To brace a table's legs, square tubes of 63.5 mm butt against the flat face of another tube of the same width and must unbolt for repair. This part forms the flange on the tube's end. Two M10 bolts cross the mating tube, 47.5 mm either side of the brace's axis, each clamping with 20 kN on a steel sleeve, 17.2 mm across, that runs through the tube and ends flush with its faces; their nuts sit on the brace's side, on washers 20 mm across. The flange may not stand out past the mating tube's 63.5 mm width. A person standing on the brace can put 100 N·m into the joint, in the plane of the two bolts or across it. Eight go into each table, 1,600 a year.

A flat plate with two clearance holes is enough, laser cut from 10 mm S235. It is 127 mm long, which leaves 16 mm from each bolt's centre to the end, and 63.5 mm wide, flush with both tubes.

With the bolts 47.5 mm out, each washer's rim lies 5.75 mm from the brace's side, so it sits flat, clear of the weld fillet there.

The 100 N·m pulls one bolt with about 1.3 kN, taken about the brace's far face, or both with 1.7 kN each when it acts across their plane, taken about the edge of the mating tube's flat, which its 3 mm corners leave 28.75 mm from the axis. On the 15.75 mm from bolt to brace, this bends the plate at about 26 N/mm².

The 11 mm holes leave 1 mm for the spread between welded frames. The corners are rounded to 2 mm.

The part in build123d (millimetres):

```python
"""End plate."""

from build123d import *

IN = 25.4
PLATE = 10  # levelled coil plate within 0.3, the stock nearest 3/8 in
TUBE = 2.5 * IN
END_PLATE, END_R = 5 * IN, 2
BOLT_SPAN, BOLT_HOLE = 95, 11  # two M10 bolts in each end plate; all M10 bolts are tightened to 40 Nm
length = END_PLATE
width = TUBE
thickness = PLATE
corner = END_R
hole = BOLT_HOLE
span = BOLT_SPAN
holes = (2, 1)

with BuildPart() as plate:
    with BuildSketch():
        RectangleRounded(length, width, corner)
        with GridLocations(span, span, *holes):
            Circle(hole / 2, mode=Mode.SUBTRACT)
    extrude(amount=thickness)

result = plate.part
```
